Nose panel of a field robot; it closes the body and holds the controls. Datum: centreline, ground and the panel's front plane; x back, y across, z up.

- Side panels: inner faces at y ±931, from x 145 back; M5 screws at x 170, z 700 and 900.
- Deck above: underside at z 947; plan corners (x, y) at (−25, ±800) and (100, ±980). Stay beneath it.
- Supports behind: M5 at y ±354.5, z 715 and 880.
- Scanner, carried from behind: M5 at y ±48, z 620 and 650; 12 mm plug at (0, 685).
- 22 mm controls at (±720, 887) and (270, 860); M32 ports at (−180, 890) and (180, 860).
- Tow eyes at x 99, (±170, 635); a level rope needs 60 mm to each side.
- Tyres swing below, up to z 570.
- Sun and rain; 10 a year.

At ten a year a mould is out of the question, so this is one 2 mm sheet of 5052, laser-cut, bent and powder-coated.

A square-cornered nose would stick out past the deck, whose corners are cut off. The panel therefore turns back at 45 degrees from y = ±784 and ends in 45 mm returns that lie inside the side panels. Pressed-in M5 nuts in the returns take the side panels' screws.

All four bends are upright and run only from z 655 to 945. Below them a flat strip goes on down to z 600, for the scanner. It starts at y ±769, 15 mm inside the corners at ±784, tapers at 45 degrees and stays 30 mm above the tyres.

Two notches, 130 mm wide and open at the bottom, let a tow rope run level to its eyes. Their 30 mm corners spare the rope.

The model, in CadQuery:

```python
"""Front cover. x counts from the robot's middle: the panel's front plane, x = 0 in the brief, lies at x = -700 here; y and z are the brief's."""

import math
import cadquery as cq

SKIN_T = 2
SIDE_Y, SIDE_FRONT_X = 933, -555
SIDE_FRONT_SCREW_Z = (700, 900)
LAMP_Z = 887
FRONT_X, FRONT_Z, FRONT_RETURN = -700, (600, 945), 45
TOW_NOTCH = (130, 65, 30)  # ahead of each front lug: width, height over the eye, and corner radius
FILLER_AT, CHARGE_AT, PORT_THREAD = (-180, 890), (180, 860), 32  # y and z on the front cover
FRONT_STOP_Y, RELEASE_AT = 720, (270, 860)
SCANNER_HOLES = (96, 30)
SCANNER_LEAD = 50
FRAME_Z = 600
BEAM = 70
FRAME_MID = FRAME_Z + BEAM / 2
TUBE = 40
LUG_Y = 170
POST_Y = 400
POST_SCREW_Z = (715, 880)
RIVET_NUTS = {5: (7, 10, 1, 15.5, 5.5, 5.6), 6: (9, 13, 1.5, 18, 6.5, 7.2), 8: (11, 16, 1.5, 20.5, 8, 9)}  # hole, head, its height, length, thread length, neck bore
RIVET_HEAD = {d: sizes[2] for d, sizes in RIVET_NUTS.items()}
CLEAR = {3: 3.4, 4: 4.5, 5: 5.5, 6: 6.6, 8: 9, 10: 11}  # ISO 273
CLINCH_HOLE = 6.4  # for M5


def corners_of(length, width):
    return [(a * length / 2, b * width / 2) for a in (-1, 1) for b in (-1, 1)]


STAY_Y = POST_Y - TUBE / 2 - RIVET_HEAD[6]
FRONT_SCREWS = [(way * (STAY_Y - 24), z) for way in (-1, 1) for z in POST_SCREW_Z]
FRONT_STOPS = [(way * FRONT_STOP_Y, LAMP_Z) for way in (-1, 1)]
SCANNER_SCREWS = [(y, FRAME_MID + z) for y, z in corners_of(*SCANNER_HOLES)]


def bent_block(out, r):
    """The block within the bent sheet's surface that lies out from its middle line, with the bend radius r."""
    x, y, knee = FRONT_X + SKIN_T / 2, SIDE_Y - 1.5 * SKIN_T, SIDE_FRONT_X + 2
    shift = out * math.tan(math.pi / 8)  # the bends are 45 degrees
    right = [
        (x - out, y - (knee - x) + shift),
        (knee - shift, y + out),
        (knee + FRONT_RETURN, y + out),
    ]
    return (
        cq.Workplane("XY", origin=(0, 0, FRONT_Z[0] + 55))
        .polyline([(a, -b) for a, b in right[::-1]] + right)
        .close()
        .extrude(FRONT_Z[1] - FRONT_Z[0] - 55)
        .edges("|Z and (not >X)")
        .fillet(r)
    )


def make_front_cover():
    face = cq.Workplane("YZ", origin=(FRONT_X, 0, 0))

    cover = bent_block(SKIN_T / 2, 2 * SKIN_T).cut(bent_block(-SKIN_T / 2, SKIN_T))

    flat_y = SIDE_Y - 1.5 * SKIN_T - (SIDE_FRONT_X + 2 - FRONT_X - SKIN_T / 2)
    apron_y = flat_y - 10
    apron = (
        face.polyline([
            (-apron_y + 60, FRONT_Z[0]),
            (apron_y - 60, FRONT_Z[0]),
            (apron_y, FRONT_Z[0] + 60),
            (-apron_y, FRONT_Z[0] + 60),
        ])
        .close()
        .extrude(SKIN_T)
    )
    cover = cover.union(apron)

    notches = (
        face.pushPoints([(-LUG_Y, FRAME_MID), (LUG_Y, FRAME_MID)])
        .rect(TOW_NOTCH[0], 2 * TOW_NOTCH[1])
        .extrude(SKIN_T)
        .edges("|X")
        .fillet(TOW_NOTCH[2])
    )
    cover = cover.cut(notches)

    for d, places in (
        (CLEAR[5], FRONT_SCREWS + SCANNER_SCREWS),
        (14, [(0, FRAME_MID + SCANNER_LEAD)]),
        (22.3, FRONT_STOPS + [RELEASE_AT]),
        (PORT_THREAD + 0.5, [FILLER_AT, CHARGE_AT]),
    ):
        cover = cover.cut(face.pushPoints(places).circle(d / 2).extrude(SKIN_T))

    side_holes = (
        cq.Workplane("XZ")
        .pushPoints([(SIDE_FRONT_X + 25, z) for z in SIDE_FRONT_SCREW_Z])
        .circle(CLINCH_HOLE / 2)
        .extrude(SIDE_Y, both=True)
    )
    return cover.cut(side_holes)


result = make_front_cover()
```
